A cover is wanted to hide and protect the axle end of a 300 mm wheel. Positions are from the wheel's axis and mid-plane, outward positive.

- The wheel has a round pocket of 92.6 mm radius. Its floor is a web from −1.75 to +1.75 mm.
- Five slots through the web, 72° apart, are 19 mm wide and run from radius 74.1 to 80.1 mm.
- The axle's end cap, 14 mm in radius, reaches +24.4 mm and must not touch.
- Stay within +45 mm so that the hub does not catch door frames.
- Push on by hand without tools or loose fasteners; stay on when kicked or wetted.
- 4,000 a year.

The slots invite snap hooks, and polypropylene bends repeatedly without cracking. The cover is one injection moulding with a 2.5 mm wall.

A shallow dome to +32 mm, with a raised shield to +37 mm, clears the axle cap by at least 5 mm. Its 92 mm radius leaves 0.6 mm in the pocket, and its edge stands on the web.

Five hooks, 18 mm wide and 1.8 mm thick, catch 0.8 mm behind the web. Over about 20 mm of free length the strain while snapping in is 1.5 × 1.8 × 0.8 / 20² = 0.54%, which is easy for this plastic.

A window above each barb lets the mould form the catching face with a straight pull, without slides.

The model, in CadQuery:

```python
"""Hub cover."""

import math

import cadquery as cq

WEB = 3.5
COVER_R, COVER_EDGE, COVER_TOP, HOOK_R, HOOK_W, HOOKS = 92, 17, 32, 79, 18, 5


def hub_cover_form(w):
    """A dome with a raised shield."""
    rise = COVER_TOP - COVER_EDGE
    ball = (COVER_R ** 2 + rise ** 2) / (2 * rise)
    cone = cq.Solid.makeCone(COVER_R - w, COVER_R - w - 0.7, 40, pnt=cq.Vector(0, 0, WEB / 2 - w))
    dome = cq.Workplane(obj=cone).intersect(
        cq.Workplane("XZ", origin=(0, 0, COVER_TOP - ball)).sphere(ball - w)
    )
    outline = (
        cq.Workplane("XY", origin=(0, 0, COVER_EDGE - 1))
        .moveTo(38, 69)
        .lineTo(-22, 62)
        .lineTo(-22, -62)
        .lineTo(38, -69)
        .threePointArc((76, 0), (38, 69))
        .close()
        .val()
    )
    shield = (
        cq.Workplane("XY", origin=(0, 0, COVER_EDGE - 1))
        .add(outline.fillet2D(20, outline.Vertices()))
        .toPending()
        .offset2D(-w - 0.5)
        .extrude(22, taper=22)
        .intersect(cq.Workplane("XZ", origin=(0, 0, COVER_TOP + 5 - ball)).sphere(ball - w))
    )
    return dome.union(shield)


def hook_windows():
    """The windows over the barbs, through which the mould forms their catching faces."""
    flare = 2 * 40 * math.tan(math.radians(0.6))
    window = (
        cq.Workplane("XY", origin=(0, 0, -WEB / 2 - 0.1))
        .rect(8, HOOK_W + 2)
        .workplane(offset=40)
        .rect(8 + flare, HOOK_W + 2 + flare)
        .loft()
        .val()
    )
    return (
        cq.Workplane("XY")
        .polarArray(HOOK_R + 5, 0, 360, HOOKS)
        .eachpoint(lambda loc: window.moved(loc))
    )


catch = -WEB / 2 - 0.1
hook = (
    cq.Workplane("XZ")
    .polyline([
        (HOOK_R - 1, 20),
        (HOOK_R - 0.7, catch - 5),
        (HOOK_R + 0.6, catch - 5),
        (HOOK_R + 1.9, catch - 0.6),
        (HOOK_R + 1.9, catch),
        (HOOK_R + 1.5, catch),
        (HOOK_R + 1.5, 20),
    ])
    .close()
    .extrude(HOOK_W / 2, both=True)
)

cover = hub_cover_form(0).cut(hub_cover_form(2.5))
for k in range(HOOKS):
    cover = cover.union(hook.rotate((0, 0, 0), (0, 0, 1), k * 360 / HOOKS))
cover = cover.cut(hook_windows())

result = cover
```
